On the drone's right side, a motor pod turns at the end of a fixed arm. The knuckle joins the two. Origin: the tilt axis in the pod's inboard face; x outboard, y aft, z up.

- Arm: carbon tube 16 × 14 mm, its end centred at x -10.1, y 15.2, z -4. It runs inboard and aft, 37° from the tilt axis. A notch under its end narrows from 5 to 2 mm over 4 mm.
- Fixed pivot shaft: its 11 mm head, with flats 9 apart, fills x -4 to -0.5. An M2.5 screw pulls it from inboard.
- The pod's plate, x 1.2 to 3.7, has an arc slot 6.6 wide at radius 9.9. It spans 170° between the centres of its round ends, centred aft when the pod looks ahead.
- Three 1.8 mm wires and a 2.2 mm lead must cross.

The pod swings from -20° to 105° (0° is ahead, 90° up) and must stop just beyond. Thrust is 8.2 N at x 16; the servo can twist with 0.5 N m. 150 a year.

The wires' path bends from the arm's axis into an arc beside the pivot. Such a passage can hardly be milled or cored, so I print the knuckle in PA12 powder.

A disc 29 mm across and 9 mm thick faces the pod with a 0.5 mm gap. The arm's tube is glued between a sleeve, 21 mm outside and 12 mm deep, and an inner spigot that reaches 20 mm into it. A wedge enters the tube's notch and sets the direction of the tilt axis without play.

The shaft's head is glued into a pocket with matching flats, so servo torque does not rest on the screw. The glue also takes up the pocket's 0.35 mm of play, which would let the pod rock about 3° each way. Under the screw's head 5.5 mm of nylon remains.

The passage ends in a hollow spout, 6 mm wide with a 4.4 mm bore, spanning 40° of arc. It reaches 1 mm past the pod's plate. In the 170° slot, with 0.3 mm of play at each round end, it leaves about 133° of travel, so it is also the stop, about 4° beyond each end. There it takes 0.5 N m / 9.9 mm = 50 N.

The part in CadQuery (millimetres):

```python
"""Right knuckle: the left one mirrored, so x runs inboard here and the pod lies towards -x."""

import math
import cadquery as cq

SLIP = 0.35  # play of a tube or pin that is glued into a sintered seat
ARM_D, ARM_BORE = 16, 14
ARM_ANGLE = 37  # ahead of the span
ARM_APEX = cq.Vector(0, 99, 62)  # where the two arms' axes meet
ARM_TO = 244
KEY_WIDE, KEY_NARROW, KEY_L, KEY_DRAW = 5, 2, 4, 0.3  # a wedge at each end of the arm sets the tilt axis without play; the tube stops KEY_DRAW short of its floor
PIVOT = cq.Vector(205, -63, 66)
TILT_RANGE = (-20, 105)
KNUCKLE_R, KNUCKLE_T, KNUCKLE_GAP, SLEEVE_D, SLEEVE_FROM, SLEEVE_BEAD, SPIGOT_FROM = 14.5, 9.5, 0.5, 21, 232, 1.4, 224
SPOUT_R = 9.9
SPOUT_ARC = 40
SPOUT_D = 6
SPOUT_BORE = 4.4
SPIGOT_BORE = 11.5
CRADLE_X = 1.2
CRADLE_T = 2.5
SHAFT_HEAD_D = 11
SHAFT_FLATS = 9
SHAFT_HEAD_X = -4


def rod(start, way, d, length):
    return cq.Workplane(cq.Plane(origin=start, normal=way)).circle(d / 2).extrude(length)


ARM_WAY = cq.Vector(math.cos(math.radians(ARM_ANGLE)), -math.sin(math.radians(ARM_ANGLE)), 0)


def arm_key(end, way, play=0.0, length=KEY_L):
    """The wedge that stands in an arm's underside at `end`, and points along `way` into the tube."""
    half = lambda along: (KEY_WIDE + (KEY_NARROW - KEY_WIDE) * along / KEY_L) / 2 - play
    return (
        cq.Workplane(cq.Plane(origin=end - cq.Vector(0, 0, ARM_D / 2 + 0.6), xDir=way, normal=(0, 0, 1)))
        .polyline([(-1, -half(-1)), (length, -half(length)), (length, half(length)), (-1, half(-1))])
        .close()
        .extrude(2.4)
    )


SPOUT_ANGLE = -sum(TILT_RANGE) / 2
SPOUT_AT = cq.Vector(0, SPOUT_R * math.cos(math.radians(SPOUT_ANGLE)), SPOUT_R * math.sin(math.radians(SPOUT_ANGLE)))


def spout_section(width):
    """A slot bent round the tilt axis, as a face in the YZ plane."""
    halves = [
        cq.Edge.makeCircle(SPOUT_R, angle1=angle, angle2=angle + SPOUT_ARC / 2)
        for angle in (SPOUT_ANGLE - SPOUT_ARC / 2, SPOUT_ANGLE)
    ]
    outline = cq.Wire.assembleEdges(halves).offset2D(width / 2)[0]
    return cq.Face.makeFromWires(outline).clean().moved(cq.Plane.named("YZ").location)


def lead_way(start, end):
    """The leads' way through the knuckle: round from `start` to `end` on the arm's axis, then a smooth funnel into the spout."""
    mouth = spout_section(SPOUT_BORE).outerWire().positions([k / 32 for k in range(32)])
    spokes = [(p - SPOUT_AT - ARM_WAY * (p - SPOUT_AT).dot(ARM_WAY)).normalized() * (SPIGOT_BORE / 2) for p in mouth]
    rings = [[at + spoke for spoke in spokes] for at in (start, end)] + [[p + cq.Vector(x, 0, 0) for p in mouth] for x in (-1, 6)]
    wires = [
        cq.Wire.assembleEdges([cq.Edge.makeSpline(ring, periodic=True, parameters=list(range(len(ring) + 1)))])
        for ring in rings
    ]
    return cq.Solid.makeLoft(wires, True)


def make_left_knuckle():
    """Origin on the tilt axis, in the pod's inboard face."""
    along = lambda s: ARM_APEX + ARM_WAY * s - PIVOT
    end, spout_end = along(ARM_TO), CRADLE_X + CRADLE_T + 1
    back = ARM_WAY * -1

    knuckle = (
        cq.Workplane("XY")
        .moveTo(-KNUCKLE_T, 4)
        .lineTo(-KNUCKLE_T, 0)
        .lineTo(-KNUCKLE_GAP, 0)
        .lineTo(-KNUCKLE_GAP, KNUCKLE_R)
        .lineTo(-3.5, KNUCKLE_R)
        .radiusArc((-KNUCKLE_T, 4), -12.5)
        .close()
        .revolve(360, (0, 0, 0), (1, 0, 0))
    )

    bead = cq.Solid.makeTorus(
        (SLEEVE_D - SLEEVE_BEAD) / 2, SLEEVE_BEAD, along(SLEEVE_FROM + 1.5 * SLEEVE_BEAD), ARM_WAY
    )
    sleeve = (
        rod(along(SLEEVE_FROM), ARM_WAY, SLEEVE_D, 25)
        .edges(">X")
        .fillet(8)
        .edges("<X")
        .chamfer(0.7)
        .union(cq.Workplane(obj=bead))  # bead round the mouth
        .cut(cq.Workplane("YZ", origin=(-KNUCKLE_GAP, 0, 0)).rect(100, 100).extrude(50))
    )

    spout = cq.Solid.extrudeLinear(
        spout_section(SPOUT_D).moved(cq.Location(cq.Vector(-1, 0, 0))), cq.Vector(spout_end + 1, 0, 0)
    )
    shaft_head = (
        cq.Workplane("YZ", origin=(SHAFT_HEAD_X, 0, 0))
        .circle((SHAFT_HEAD_D + SLIP) / 2)
        .extrude(5)
        .intersect(cq.Workplane("YZ", origin=(SHAFT_HEAD_X, 0, 0)).rect(SHAFT_FLATS + SLIP, 20).extrude(5))
    )

    return (
        knuckle.union(sleeve)
        .cut(rod(along(ARM_TO + KEY_DRAW), back, ARM_D + SLIP, 30))
        .union(rod(along(SPIGOT_FROM), ARM_WAY, ARM_BORE - SLIP, ARM_TO - SPIGOT_FROM + 1))
        .union(cq.Workplane(obj=spout))
        .union(arm_key(end, back, 0.02))
        .cut(cq.Workplane(obj=lead_way(along(SPIGOT_FROM - 1), along(ARM_TO + 1))))
        .cut(shaft_head)
        .cut(rod((0, 0, 0), (-1, 0, 0), 2.9, 12))
    )


result = make_left_knuckle().mirror("YZ")
```
